Background: a belt drive lies open on the outer face of an exoskeleton's right thigh, next to the patient's hand and the therapist's. This cover closes it.

From the hip axis (x forward, y up, z outward, mm):

- Stands on the frame at z 48: a disc of radius 70, and a limb from x −55 to 70, down to y −184
- M3 threads in the frame at (−49,−40), (−12,63), (64,−30), (−20,−164) and (0,−28)
- Pulleys: 46 diameter at (0,0), 32 at (−14,−100), with screw heads up to z 60.7; an idler's screw head at (7,−65) reaches z 61.5
- A length bar slides at x 20–60, z 60.5–65.5, its tip reaching y 0
- A clamp on that bar needs x 14–66 open below y −120; its guide, fixed to the frame, fills that width up to z 64.5 from y −122 down
- Knocks and wiping only; comes off for belt service
- 100 a year, without a mould

At 100 a year with no mould, sintered nylon suits a shell with this many levels, and paint gives it a surface that wipes clean.

The wall is mostly 2 mm. The main top lies at z 64, so its inside at 62 passes the idler's screw by 0.5 mm. Raising the whole cover for the length bar would thicken the thigh everywhere; instead a ridge rises to z 68 over the bar alone, with its inside at 66. The ridge is closed above the bar's last position, and below y −119.5 the cover is open for the clamp, whose guide fills the opening to within 0.5 mm at its rear side and about 3 mm at its upper front corner, and keeps fingers off the belt.

Five bosses stand on the frame and take the screws' pull straight down, so the thin top isn't bent. Four heads sit in 6.2 mm counterbores, and the one at (0,−28) has a wider one for its washer.

The limb's rear edge is rounded. The sloping rear facet, the sunk quadrant and the small plinth are styling.

Three places depart from the plain form. The boss at (64,−30) has a flat at x 61, which leaves the bar 1 mm; a round boss would reach x 60, where the bar's edge runs, and could jam it. Its counterbore also breaks into the ridge's room by a slit 1.6 mm wide, which can stay. The clamp's opening runs out through the front edge: a strip left beside it, at x 66.5–70, would be 64.5 mm long with a 2 mm wall and hang on by its upper end alone, and about 6 N outward at its tip would bring it to the nylon's 48 MPa. Where the disc meets the limb, the room keeps to the disc's curve, which leaves 2 mm; a square corner at (−53,−45) would leave a wall of only 0.3 mm, too thin to sinter.

The model, in CadQuery:

```python
"""Right hip cover."""

import math
import cadquery as cq

CLEAR = {3: 3.4, 4: 4.5, 5: 5.5, 6: 6.6, 8: 9}
DISC_R, HALF_LENGTH, REAR_EDGE = 70, 184, -55
THIGH_THICK = 68
BAND_Z = (20, 48)
COVER_WALL, COVER_TOP, CREASE_X, FACET_DROP, BULGE_X, RIDGE_X = 2, 64, -19, 7, -30, 17
OUTER_SCREWS = [(-49, -40), (-12, 63), (64, -30), (-20, -164)]
RING_SCREW = (0, -28)
BAR_X = 40
BAR_W = 40
SHOE_W = 52
LOCK_Y = -132
LOCK_PLATE = (52, 24, 4)


def boss(d, z0, z1, at=((0, 0),)):
    return cq.Workplane(origin=(0, 0, z0)).pushPoints(list(at)).circle(d / 2).extrude(z1 - z0)


def block(x0, x1, y0, y1, z0, z1):
    return cq.Workplane(origin=(x0, y0, z0)).box(x1 - x0, y1 - y0, z1 - z0, centered=False)


NECK_Y = -math.sqrt(DISC_R ** 2 - REAR_EDGE ** 2)


def cover_body(inset, high, facet):
    """The outside of a cover that stands on z = 0, or with inset the room in it: a disc, and a limb with a round rear edge."""
    top, rear, front, edge = high - inset, REAR_EDGE + inset, DISC_R - inset, 3 - inset
    limb = (
        cq.Workplane("XZ", origin=(0, NECK_Y - inset, 0))
        .moveTo(front, 0)
        .lineTo(front, top - edge)
        .tangentArcPoint((-edge, edge))
        .lineTo(BULGE_X, top)
        .ellipseArc(BULGE_X - rear, top, 90, 180)
        .close()
        .extrude(HALF_LENGTH - inset - (inset - NECK_Y))
    )
    disc = cq.Workplane().circle(front).extrude(top).faces(">Z").edges().fillet(edge)
    neck = rear + 2 * inset  # the room keeps to the disc's curve at the neck, where a square corner would thin the wall
    neck_block = block(neck, front, NECK_Y - inset, 0, 0, top).edges(">X and >Z").fillet(edge)
    facet_cut = (
        cq.Workplane("XZ")
        .polyline([(CREASE_X, top), (CREASE_X, 30), (-80, 30), (-80, top - facet * (80 + CREASE_X) / (DISC_R + CREASE_X))])
        .close()
        .extrude(80, both=True)
    )
    return disc.union(neck_block).cut(facet_cut).union(limb)


TRIM_SCREWS = [(-10, -45, COVER_TOP + 3), (8, -45, COVER_TOP + 3)]


def quadrant(z):
    """The outline of the quarter ring in the disc, at height z."""
    outer, inner, low = DISC_R - 12, 26, 10
    s = math.sqrt(0.5)
    return (
        cq.Workplane(origin=(0, 0, z))
        .moveTo(0, inner)
        .lineTo(0, outer)
        .threePointArc((outer * s, outer * s), (math.sqrt(outer ** 2 - low ** 2), low))
        .lineTo(math.sqrt(inner ** 2 - low ** 2), low)
        .threePointArc((inner * s, inner * s), (0, inner))
        .close()
    )


def make_right_hip_cover():
    z0, top = BAND_Z[1], THIGH_THICK
    ridge = (
        cq.Workplane("XZ", origin=(0, 7, 0))
        .polyline([(RIDGE_X - 3, COVER_TOP - 1), (DISC_R - 3, COVER_TOP - 1), (DISC_R - 5, top), (RIDGE_X, top)])
        .close()
        .extrude(-LOCK_Y - 5 + 7)
    )
    plinth = (
        block(-14, 12, -49, 0, COVER_TOP - 1, COVER_TOP + 3)
        .edges("|Z")
        .fillet(3)
        .union(boss(24, COVER_TOP - 1, COVER_TOP + 3))
    )
    p = (
        cover_body(0, COVER_TOP - z0, FACET_DROP)
        .translate((0, 0, z0))
        .union(ridge)
        .union(plinth)
        .cut(cover_body(COVER_WALL, COVER_TOP - z0, FACET_DROP).translate((0, 0, z0)))
    )
    p = p.cut(block(BAR_X - SHOE_W / 2 - 0.5, DISC_R + 1, -HALF_LENGTH, LOCK_Y + LOCK_PLATE[1] / 2 + 0.5, z0, top))  # out through the front edge, so that no strip hangs beside it
    p = p.cut(block(RIDGE_X + 2, BAR_X + BAR_W / 2 + 1, -HALF_LENGTH, 3, z0 + 1, top - COVER_WALL))

    p = p.union(quadrant(COVER_TOP - 4.4).offset2D(1.5).extrude(3.4))
    p = p.cut(quadrant(COVER_TOP - 3).extrude(top - COVER_TOP + 3).edges("|Z").fillet(3))
    p = p.cut(cq.Workplane(origin=(0, 0, COVER_TOP - 0.5)).circle(9.5).circle(6.5).extrude(top - COVER_TOP + 0.5))
    p = p.cut(boss(3.5, COVER_TOP - 0.5, top))

    p = p.union(boss(8, z0, z0 + 10.5, OUTER_SCREWS[:1]))
    p = p.union(boss(8, z0, COVER_TOP - 1, [*OUTER_SCREWS[1:], RING_SCREW]))
    p = p.cut(boss(CLEAR[3], z0, top, [*OUTER_SCREWS, RING_SCREW]))
    p = p.cut(boss(6.2, z0 + 6, top, OUTER_SCREWS[:1]))
    p = p.cut(boss(6.2, z0 + 14, top, OUTER_SCREWS[1:]))
    p = p.cut(boss(14.4, z0 + 18, top, [RING_SCREW]))
    # a flat on the front boss, 1 mm from the bar
    p = p.cut(block(BAR_X, BAR_X + BAR_W / 2 + 1, OUTER_SCREWS[2][1] - 5, OUTER_SCREWS[2][1] + 5, z0, COVER_TOP))

    for x, y, z in TRIM_SCREWS:
        p = p.cut(boss(5.4, z - 0.9, z + 5, [(x, y)]))
        p = p.union(boss(3.8, z - 0.9, z - 0.1, [(x, y)]))
        p = p.cut(boss(1.5, z - 0.8, z, [(x, y)]))
    return p


result = make_right_hip_cover()
```
